An electronics box in the base of a robot arm needs a seal between its open rim and a flat lid. Measured from the box's centre, the rim is 176 × 144 mm outside with 9 mm corner radii. It is 6 mm wide along the sides and widens to a 19 mm square at each corner, with the inside corners rounded by 6.4 mm. Four M6 screws pass through at ±79 and ±63 mm, each inside a steel spacer ring 10 mm in diameter and 2 mm high that stops the lid. The air around it carries oil mist and dust, and the lid comes off now and then for a new battery. We need 50 a year.

The spacers fix the closed gap at 2 mm, so the seal only has to be thicker than that and soft. I take closed-cell foam 3 mm thick: the lid squeezes it by a third, and the spacers carry the screws' load, so nobody can crush it by overtightening. Closed cells keep oil mist from soaking through, and the foam is nitrile rubber blended with PVC, because the common EPDM foam swells in oil.

The plan follows the rim exactly, 6 mm wide at the sides and full over the corner squares, so no foam hangs into the box. The four holes are 10 mm, the same as the spacers, which then also locate the gasket. Each hole is concentric with its 9 mm outer corner, which leaves an even 4 mm of foam round the outside.

It is cut in one piece from sheet on a knife plotter. A laser won't do: the PVC in this foam would give off hydrogen chloride, which harms people and the machine. Fifty a year don't pay for a cutting die, and one piece has no joints to leak.

CAD program (build123d, mm):

```python
"""Encoder box gasket."""

import math
from functools import cache
from build123d import *

GASKET_T = 3
SPACER_D = 10
CASE = (176, 144, 44)
CASE_WALL = 6
CASE_POST = 19
CASE_R = 9


def mirrored(half):
    """A whole outline from its right half."""
    return [*half, *((-x, y) for x, y in reversed(half) if x)]


UP = (0, 0, 1)
MIDDLE = ((0, 0),)


def boss(d, z0, z1, at=MIDDLE, plane=Plane.XY, mode=Mode.ADD):
    with Locations(*[plane.location * Pos(x, y, (z0 + z1) / 2) for x, y in at]):
        Cylinder(d / 2, abs(z1 - z0), mode=mode)


def bore(d, z0, z1, at=MIDDLE, plane=Plane.XY):
    boss(d, z0, z1, at, plane, Mode.SUBTRACT)


def corners_of(sketch):
    """The vertices at which an outline is not smooth."""
    sharp = []
    for v in sketch.vertices():
        ways = [e.tangent_at(t) for e in sketch.edges() for t in (0, 1) if (e.position_at(t) - Vector(v)).length < 1e-4]
        if abs(ways[0].dot(ways[-1])) < 0.995:
            sharp.append(v)
    return sharp


def outline(points, circles=(), blend=0):
    """A sketch of a polygon and circles (x, y, r), with its corners blended."""
    turn = sum(a[0] * b[1] - b[0] * a[1] for a, b in zip(points, [*points[1:], points[0]]))
    middle = sum((Vector(p) for p in points), Vector()) / len(points)
    with BuildSketch() as sketch:
        Polygon(*(points if turn > 0 else points[::-1]), align=None)
        for x, y, r in circles:
            with Locations(Pos(x, y) * Rot(0, 0, math.degrees(math.atan2(middle.Y - y, middle.X - x)))):
                Circle(r)
        if blend:
            fillet(corners_of(sketch), blend)
    return sketch.sketch


def oblong(w, h, r=0, at=(0, 0)):
    with BuildSketch() as sketch:
        with Locations(at):
            RectangleRounded(w, h, r) if r else Rectangle(w, h)
    return sketch.sketch


CASE_SCREW_POINTS = [(sx * (CASE[0] / 2 - CASE_R), sy * (CASE[1] / 2 - CASE_R)) for sx in (1, -1) for sy in (1, -1)]


def case_plan():
    return oblong(*CASE[:2], CASE_R)


def case_room():
    x, y, post_x, post_y = (size / 2 - inset for inset in (CASE_WALL, CASE_POST) for size in CASE[:2])
    return outline(mirrored([(post_x, -y), (post_x, -post_y), (x, -post_y), (x, post_y), (post_x, post_y), (post_x, y)]), blend=6.4)


@cache
def make_encoder_box_gasket():
    with BuildPart() as gasket:
        extrude(case_plan(), GASKET_T)
        extrude(case_room(), GASKET_T, dir=UP, mode=Mode.SUBTRACT)
        bore(SPACER_D, 0, GASKET_T, CASE_SCREW_POINTS)
    return gasket.part


result = make_encoder_box_gasket()
```
